An electrical cabinet on a transfer cart is open at the front. One part of this front needs a removable closure that also carries the control panel.

Seen from outside, the datum is the box's lower left corner.

- The box is 340 mm high. A door takes over at 611 mm to the right.
- Tapped M6 tubes, 7 mm high, stand on the box's frame at 15, 205, 395 and 585 mm, at heights of −16 and 356 mm. The closure seats on them and squeezes a sponge seal, which runs along the box at heights of −8 to 3 mm and 337 to 348 mm.
- The panel, 436 × 246 mm, is centred at 255 and 228 mm. It seats on six tapped tubes, 14 mm in diameter and 7 mm high, welded to the closure at 0 and ±200 mm across and ±115 mm up. Its M6 screws may reach 2 mm beyond the tubes.
- An 11 mm wide seal lies round the opening behind the panel. The panel's switches need 400 × 185 mm clear.
- The beam above starts at 368 mm.
- Dust and splashes; 20 a year.

The closure is a flat sheet, because the tubes on both sides set the seals' squeeze and a fold would only get in their way. I laser cut it from 3 mm S235, 610 × 388 mm. It reaches 24 mm above and below the box, which takes in the screws outside the seal and stops 4 mm under the beam. Its right edge leaves 1 mm to the door.

The opening is 410 × 192 mm. That passes the switches with 5 mm at the sides and 3.5 mm above and below. With the 11 mm seal round it, the sealed field is 214 mm high, so the panel's screws at ±115 mm stay outside the seal.

Eight 6.6 mm holes take the closure's own screws. Behind the panel's six tubes the sheet stays whole. Holes there would let the screws reach 2 mm beyond the tubes, but the lower three would open into the box and the upper three would lie under the box's own seal, so splashes could creep in along the screws' threads. The screws must therefore end inside the tubes, and I ask the panel's designer to hold the 3 mm panel by M6 × 10 screws on 1.6 mm washers: they reach 10 − 3 − 1.6 = 5.4 mm into the 7 mm tubes and end 1.6 mm short of the sheet. M6 × 12 screws would strike the sheet before they clamp the panel. The sheet is painted once the tubes are welded on.

CAD program (OpenSCAD, mm):

```openscad
// Cabinet cover, seen from outside: x runs to the right and y up.
//
// The box's lower left corner is at (-1125, 200), and z = 0 is the face toward the box.

$fn = 96;

PANEL_AT = [-870, 428];  // middle of the panel's window
CABINET_Y = [-1125, 175];
CABINET_Z = [200, 540];
CABINET_T = 3;
LIP = 24;
COVER_Y = [CABINET_Y[0], -515];
COVER_ROWS = [CABINET_Z[0] - 16, CABINET_Z[1] + 16];
PANEL_MOUTH = [410, 192];
COVER_SCREWS = [for (y = [-1110, -920, -730, -540], z = COVER_ROWS) [y, z]];
CLEARANCE_M6 = 6.6;  // ISO 273
CORNER_R = 4;

module holes(d, at) {
    for (p = at)
        translate(p)
            circle(d = d);
}

module rounded(size, r, at = [0, 0]) {
    translate(at)
        offset(r = r)
            square([size[0] - 2 * r, size[1] - 2 * r], center = true);
}

// A flat outline over span, as high as the cabinet with this margin.
module cabinet_sheet(span, margin) {
    rounded(
        [span[1] - span[0], CABINET_Z[1] - CABINET_Z[0] + 2 * margin],
        CORNER_R,
        [(span[0] + span[1]) / 2, (CABINET_Z[0] + CABINET_Z[1]) / 2]
    );
}

module cover() {
    linear_extrude(height = CABINET_T)
        difference() {
            cabinet_sheet(COVER_Y, LIP);
            rounded(PANEL_MOUTH, CORNER_R, PANEL_AT);
            holes(CLEARANCE_M6, COVER_SCREWS);  // none behind the panel's tubes, where splashes would creep in
        }
}

cover();
```
